- Joins a tiny vibrating motor to its gearbox, in line, and fixes both to a plastic body.
- Datum: the drive's axis, and the face toward the body as z = 0.
- Gearbox: 2.0 across, its end at z 0.6, glued.
- Motor: a 2 mm cube from z 1.0 to 3.0, with a plate 1.6 wide and 0.6 thick on each of its four sides. It may touch nothing hard; soft adhesive, 0.1 thick, holds it at its corners only.
- Before the cube turns a collar 1.6 across, from z 0.85.
- One M1 screw, 2.6 from the axis, with a head 1.6 across.
- Torque: 26 µNm from the motor, 1 mNm from the gearbox, and 2.8 mNm when a hand forces the gearbox's output round.
- The motor runs hot, and the body softens at 50 °C.
- Width available: 3.8. Twenty a year.

Gearbox and motor must share one axis within hundredths. One milled piece holds both, but it centres only the gearbox: the motor has 0.1 of room on every side, so a jig must hold its shaft in line with the gearbox until the adhesive has cured. Brass cuts cleanly at this size and spreads the heat that reaches it.

One side has a 2.02 seat, 0.6 deep, for the gearbox. A 1.8 bore goes on through and clears the collar. On the other side four posts rise to 2.7 from the corners of a 2.8 square. Slots of 1.8 between them pass the plates, and pockets 2.2 across leave exactly 0.1 along the cube's sides for the adhesive. The floor at 0.9 lies 0.1 from its face; two feelers under the cube must keep that gap until the adhesive has cured. A conical mouth leads the motor in.

No milling cutter leaves a sharp upright inner corner, so those of the pockets have a radius of 0.15, for a 0.3 cutter. The cube's edges still have 0.15 - 0.05 x 1.414 = 0.08 of room there.

The adhesive needs little strength: with pads 1.5 long that lap each corner by 0.15 on both sides, 26 µNm puts under 0.02 MPa on it.

An ear, 0.5 thick with a radius of 0.9, takes the screw. The gearbox's 1 mNm is only 0.4 N there, and the 2.8 mNm of a forced output 1.1 N.

The model, in CadQuery:

```python
"""Flange. Its face toward the body is z = 0; the ear for the screw points along +y."""

import math
import cadquery as cq

LEAD_IN = 0.1  # at the mouths of bores and seats
GEARBOX_BORE = 2.02  # reamed
FLANGE_THICK = 0.5
FLANGE_WIDTH, FLANGE_CORNER = 2.8, 0.3
FLANGE_EAR_R = 0.9
FLANGE_SOCKET = 0.6  # depth of the gearbox's seat; it sets how far the motor's pinion reaches into the gearbox
FLANGE_BORE = 1.8  # clears the rotor's collar
FLANGE_FLOOR, FLANGE_HEIGHT = 0.9, 2.7  # the floor under the stator and the tops of the four posts round it
FLANGE_MOUTH_D = 3.2  # lead-in of the posts' square pockets
FLANGE_SLOT = 1.8  # between the posts, for the piezo plates
FLANGE_POCKET_R = 0.15  # in the pockets' upright corners, for a 0.3 cutter; it leaves 0.08 at the stator's edges
PAD_THICK = 0.1
SCREW_HEIGHT = 2.6  # the head passes 0.2 over the top plate
SCREW_CLEARANCE = 1.1
STATOR = 2
EAR_ANGLE = math.acos(FLANGE_EAR_R / math.hypot(FLANGE_WIDTH / 2, SCREW_HEIGHT - FLANGE_WIDTH / 2)) - math.atan2(SCREW_HEIGHT - FLANGE_WIDTH / 2, FLANGE_WIDTH / 2)
EAR_TANGENT = (FLANGE_EAR_R * math.cos(EAR_ANGLE), SCREW_HEIGHT + FLANGE_EAR_R * math.sin(EAR_ANGLE))
FLANGE_NEST = STATOR + 2 * PAD_THICK

corner, (x, y) = FLANGE_WIDTH / 2, EAR_TANGENT
ear = (
    cq.Workplane("XY")
    .moveTo(corner, 0)
    .lineTo(corner, corner)
    .lineTo(x, y)
    .threePointArc((0, SCREW_HEIGHT + FLANGE_EAR_R), (-x, y))
    .lineTo(-corner, corner)
    .lineTo(-corner, 0)
    .close()
    .extrude(FLANGE_THICK)
)
body = (
    cq.Workplane("XY")
    .rect(FLANGE_WIDTH, FLANGE_WIDTH)
    .extrude(FLANGE_HEIGHT)
    .edges("|Z")
    .fillet(FLANGE_CORNER)
)

floor = cq.Workplane("XY", origin=(0, 0, FLANGE_FLOOR))
nest = (
    floor.rect(FLANGE_NEST, FLANGE_NEST)
    .extrude(FLANGE_HEIGHT, combine=False)
    .edges("|Z")
    .fillet(FLANGE_POCKET_R)
)
slot_x = floor.rect(FLANGE_WIDTH, FLANGE_SLOT).extrude(FLANGE_HEIGHT, combine=False)
slot_y = floor.rect(FLANGE_SLOT, FLANGE_WIDTH).extrude(FLANGE_HEIGHT, combine=False)

flange = ear.union(body).cut(slot_x).cut(slot_y).cut(nest)
flange = (
    flange.faces(">Z")
    .workplane(origin=(0, 0, FLANGE_HEIGHT))
    .cskHole(FLANGE_BORE, FLANGE_MOUTH_D, 90)
)
flange = (
    flange.faces("<Z")
    .workplane(origin=(0, 0, 0))
    .cboreHole(FLANGE_BORE, GEARBOX_BORE, FLANGE_SOCKET)
    .faces("<Z")
    .workplane(origin=(0, 0, 0))
    .cskHole(GEARBOX_BORE, GEARBOX_BORE + 2 * LEAD_IN, 120, FLANGE_SOCKET)
    .faces("<Z")
    .workplane(origin=(0, SCREW_HEIGHT, 0))
    .hole(SCREW_CLEARANCE)
)

result = flange
```
